A gripper and its load hang from a lifting arm on this upright, turning shaft. Heights are from the top of the coupling plate at its foot.
- Coupling plate: steel, 20 mm thick, 46 mm bore; a permanent joint.
- Two ball bearings, bore 40 mm, at 326 to 356, inner rings fast. Above them a tab washer and nut M40 × 1.5, 10 mm together. Their housing, which does not turn with the shaft, starts at 321 with a 61 mm hole.
- Handlebar collar: two halves clamped round the shaft, bore 55 mm, at 194 to 260.
- Inside: an air union 37.8 mm across at 176 to 260, put in from below, with M5 side threads at 208 and 248. Above it a part 36 mm across reaches to 305, then 24 mm on through the top.
- Five 4 mm tubes leave sideways at 140.
- It hangs 1.5 kN, and a person leaning on the handlebar adds 250 Nm of tilt.
- 120 a year.

The union sets the inside: a 38 mm well from below, 320 mm deep with 12 mm of that in the plate, then a 26 mm bore to the top. With 55 mm outside, the wall round the well is 8.5 mm.

Hollow bar in S355 suits, because the foot is welded to the coupling plate. A 45.6 × 12 mm pilot centres it, and the 55 mm shoulder rests on the plate.

The tilt works hardest at the bearings, where the section is 40 mm outside and 26 mm inside: 250 Nm / 5.2 cm³ = 48 MPa. The seat is 40.02 mm, a light press. The thread runs out in a groove above it, and a 6 mm keyway holds the tab washer.

The union's two screws are countersunk 2 mm below the surface, so the collar's halves close over them. A 20 mm hole with room for a grommet lets the tubes out below the collar.

CAD program (FreeCAD, mm):

```python
"""Drop shaft, foot down. z = 0 is the lower end of its pilot, 12 mm below the coupling plate's top.
The _Z constants and DROP_TOP are heights from the arm's axis, 418 mm above that top."""

import FreeCAD as App
import Part
from FreeCAD import Vector

UP = Vector(0, 0, 1)
FRONT = Vector(-1, 0, 0)
NEAR = Vector(0, -1, 0)
CLEAR = {4: 4.5, 5: 5.5, 6: 6.6, 8: 9, 10: 11, 12: 13.5, 14: 15.5, 16: 17.5}  # ISO 273, medium
SINK = {4: 8.96, 5: 11.2, 6: 13.44, 8: 17.92, 10: 22.4, 12: 26.88, 16: 33.6}  # ISO 10642 heads

PRESS = 0.02
WELD_GAP = 0.4
SLEEVE_GROMMET_D = 20
KEYWAY_W, KEYWAY_DEPTH, KEYWAY_L = 6, 3, 10.5  # for a tab washer: L runs to the centre of its round end
CUFF_FLAT = 37
LID_T = 12
HOUSING_T = 33
TOOL_BEARING = (40, 68, 15)
TOOL_NUT = (40, 58, 9)
HOUSING_BOSS_H = 15
HOUSING_LIP = 5
LID_Z = -CUFF_FLAT - LID_T
HOUSING_Z = LID_Z - HOUSING_BOSS_H - HOUSING_T
TOOL_BEARING_Z = HOUSING_Z + HOUSING_LIP
DROP_D = 55
COUPLING_Z = -418
COUPLING_PILOT_D = 46
COUPLING_PILOT_H = 12
DROP_Z = COUPLING_Z - COUPLING_PILOT_H
DROP_BORE, DROP_WELL_D, DROP_WELL_L, DROP_HOSE_Z = 26, 38, 320, -278  # the well, from below, takes the rotary union
DROP_TOP = TOOL_BEARING_Z + 2 * TOOL_BEARING[2] + 10
UNION_SCREW_Z, UNION_SUNK = (-210, -170), 2
CHAMFER = 1
OVERCUT = 1  # how far the drills start outside the shaft


def spin(points):
    """Revolves a half section of (radius, z) about Z."""
    corners = [Vector(r, 0, z) for r, z in points]
    half = Part.Face(Part.makePolygon(corners + corners[:1]))
    return half.revolve(Vector(0, 0, 0), UP, 360)


def keyway(length, d):
    """On the +x side of a shaft's top end."""
    x, r = d / 2 - KEYWAY_DEPTH, KEYWAY_W / 2
    low, high = length - KEYWAY_L, length + KEYWAY_L
    a, b = Vector(x, -r, high), Vector(x, -r, low)
    c, e = Vector(x, r, low), Vector(x, r, high)
    slot = Part.Wire([
        Part.LineSegment(a, b).toShape(),
        Part.Arc(b, Vector(x, 0, low - r), c).toShape(),
        Part.LineSegment(c, e).toShape(),
        Part.LineSegment(e, a).toShape(),
    ])
    return Part.Face(slot).extrude(Vector(2 * KEYWAY_DEPTH, 0, 0))


def drill(spot, along, d, depth):
    return Part.makeCylinder(d / 2, depth + OVERCUT, spot - along * OVERCUT, along)


def sink(spot, along, d):
    return Part.makeCone(d / 2 + OVERCUT, 0, d / 2 + OVERCUT, spot - along * OVERCUT, along)


def make_drop_shaft():
    length = DROP_TOP - DROP_Z
    body_top = HOUSING_Z - 2 - DROP_Z
    bearing = TOOL_BEARING_Z - DROP_Z
    thread = bearing + 2 * TOOL_BEARING[2]
    pilot_r = (COUPLING_PILOT_D - WELD_GAP) / 2
    body_r = DROP_D / 2
    lip_r = 47 / 2
    bearing_r = (TOOL_BEARING[0] + PRESS) / 2
    relief_r = 37.5 / 2
    nut_r = TOOL_NUT[0] / 2
    well_r = DROP_WELL_D / 2
    bore_r = DROP_BORE / 2

    # (radius, z) along the stepped outside and bore, with a lead-in on each edge that stands out
    outside = [
        (pilot_r - CHAMFER, 0),
        (pilot_r, CHAMFER),
        (pilot_r, COUPLING_PILOT_H),
        (body_r - CHAMFER, COUPLING_PILOT_H),
        (body_r, COUPLING_PILOT_H + CHAMFER),
        (body_r, body_top - CHAMFER),
        (body_r - CHAMFER, body_top),
        (lip_r, body_top),
        (lip_r, bearing - CHAMFER),
        (lip_r - CHAMFER, bearing),
        (bearing_r, bearing),
        (bearing_r, thread - 4),
        (relief_r, thread - 4),
        (relief_r, thread),
        (nut_r, thread),
        (nut_r, length - CHAMFER),
        (nut_r - CHAMFER, length),
    ]
    inside = [
        (well_r + CHAMFER, 0),
        (well_r, CHAMFER),
        (well_r, DROP_WELL_L),
        (bore_r, DROP_WELL_L),
        (bore_r, length - CHAMFER),
        (bore_r + CHAMFER, length),
    ]
    shaft = spin(outside + inside[::-1])
    shaft = shaft.cut(keyway(length, TOOL_NUT[0]))

    for z in UNION_SCREW_Z:
        spot = Vector(0, DROP_D / 2, z - DROP_Z)
        shaft = shaft.cut(drill(spot, NEAR, CLEAR[5], 10))
        shaft = shaft.cut(sink(spot, NEAR, SINK[5] + 2 * UNION_SUNK))

    hose = Vector(DROP_D / 2, 0, DROP_HOSE_Z - DROP_Z)
    return shaft.cut(drill(hose, FRONT, SLEEVE_GROMMET_D, 25))


result = make_drop_shaft()
Part.show(result)
```
